- Carries the shaft of a gesturing arm and limits its swing. The same piece must fit left and right.
- Datum: shoulder axis y = z = 0; x runs outward from the robot's middle.
- Deck: top at z = −19, M3 threads at x = 54 and 64, y = ±24.5. A key on it, 12 wide and 3 high, ends at x = 54. A notch in its edge, 20 wide and from x = 66 outward, lets the stop screw's head pass.
- Coupling on the servo side: 28 across, up to x = 60.5. The bracket slides over it along x.
- Two flanged ball bearings, 8 × 16 × 5, flange 18 × 1. The flanges' outer faces lie at x = 61 and 77.
- Arm hub: 40 across from x = 70, hollow to 26 across as far as x = 78.
- A stop screw in the hub, head 5.5 across and 3 high, sits at radius 16.5. It must stop 79° either side of straight down.
- Load: 23 N along x, 144 below the axis, either way.
- Indoors; 100 a year.

The arm's pull decides the layout: 23 × 144 / 11 = 300 N on each bearing, with centres 11 mm apart. The bearings go in from opposite ends of a 14 mm long seat, so their flanges catch an axial pull in both directions.

The bracket is printed in ABS on its floor. The screw ears then bend along the layers. Printing alone is not accurate enough for bearings, so both seats are reamed in line to 15.97 mm for a light press.

A 31 mm bore clears the coupling by 1.5 mm all round. The floor is 4 mm thick and 59 mm long, with a slot that fits the deck's key.

The stop screw runs in an arc cut into the outer face. Its ends lie 79° each way from straight down. The arc is symmetrical, so one piece serves both shoulders.

The part in CadQuery (millimetres):

```python
"""Shoulder bracket. About the shoulder axis, which is its x."""

import math
import cadquery as cq

SHOULDER_Z = 287
ARM_BACK = 20
ARM_FORWARD = 130
OVERRUN = 4
GAP = 0.3
LEAD_IN = 0.5
CLEAR = {2: 2.4, 2.5: 2.9, 3: 3.4, 4: 4.5}  # ISO 273 clearance holes
BOSS_D = 10
STOP_HEAD_D = 5.5
PRINTED_PRESS = 0.03
ARM_BEARING = (8, 16, 5)
ARM_HUB_D = 40
FRAME_TOP = 262
DECK_T = 6
DECK_TOP = FRAME_TOP + DECK_T
SADDLE_KEY = (54, 6)
BRACKET_X, BRACKET_END, BRACKET_WALL, BRACKET_BOSS_D = 62, 76, 4, 24  # a bearing's flange lies on each end
BRACKET_BACK, BRACKET_FLOOR, BRACKET_HEAD, BRACKET_ROOM = 50, 4, 12, 31
BRACKET_SCREWS = [(x, y) for x in (54, 64) for y in (-24.5, 24.5)]
ARM_HUB_X = 70
ARM_STOP_R = 16.5


def polar(r, angle):
    return r * math.cos(math.radians(angle)), r * math.sin(math.radians(angle))


def rod(d, start, end):
    """A cylinder on the shoulder axis."""
    return cq.Workplane("YZ", origin=(start, 0, 0)).circle(d / 2).extrude(end - start)


def block(x, width, z):
    """A box between two x and two z, centred on y."""
    return cq.Workplane("XY", origin=(x[0], 0, z[0])).box(x[1] - x[0], width, z[1] - z[0], centered=(False, True, False))


outer, face, bottom = BRACKET_X + BRACKET_WALL, ARM_HUB_X - LEAD_IN, DECK_TOP - SHOULDER_Z

cheeks = (
    cq.Workplane("XZ")
    .polyline([(BRACKET_BACK, bottom), (outer, bottom), (outer, BRACKET_HEAD), (BRACKET_X - BRACKET_WALL, BRACKET_HEAD), (BRACKET_BACK, -BRACKET_WALL)])
    .close()
    .extrude(ARM_HUB_D / 2 + LEAD_IN, both=True)
)
floor = (
    block((BRACKET_BACK, face - 1), 2 * BRACKET_SCREWS[1][1] + BOSS_D, (bottom, bottom + BRACKET_FLOOR))
    .edges("|Z")
    .fillet(3)
)
hub = rod(ARM_HUB_D, BRACKET_X, face).cut(block((BRACKET_X - 1, face + 1), 2 * ARM_HUB_D, (bottom - 2, bottom)))

bracket = (
    cheeks.union(floor)
    .union(hub)
    .cut(rod(BRACKET_ROOM, BRACKET_BACK, BRACKET_X))  # the coupling turns in this
    .cut(block((BRACKET_BACK, BRACKET_X), BRACKET_ROOM, (0, BRACKET_HEAD)))
    .cut(block((BRACKET_BACK, SADDLE_KEY[0]), 2 * SADDLE_KEY[1] + GAP, (bottom, 0)))
)

end = (ARM_BACK + ARM_FORWARD) / 2 + OVERRUN
track_r = ARM_HUB_D / 2 + 1
track = (  # the arm's stop screw runs in this
    cq.Workplane("YZ", origin=(outer, 0, 0))
    .moveTo(0, 0)
    .lineTo(*polar(track_r, -90 - (end + 8)))
    .threePointArc((0, -track_r), polar(track_r, -90 + end + 8))
    .close()
    .extrude(face - outer)
)
track_ends = (
    cq.Workplane("YZ", origin=(outer, 0, 0))
    .pushPoints([polar(ARM_STOP_R, -90 + k * end) for k in (-1, 1)])
    .circle(STOP_HEAD_D / 2)
    .extrude(face - outer)
)
screws = (
    cq.Workplane("XY", origin=(0, 0, bottom))
    .pushPoints(BRACKET_SCREWS)
    .circle(CLEAR[3] / 2)
    .extrude(BRACKET_FLOOR)
)

bracket = (
    bracket.cut(track.union(track_ends))
    .union(rod(BRACKET_BOSS_D, outer, BRACKET_END))
    .cut(rod(ARM_BEARING[1] - PRINTED_PRESS, BRACKET_X, BRACKET_END))  # seats for two F688 bearings
    .cut(screws)
)

result = bracket
```
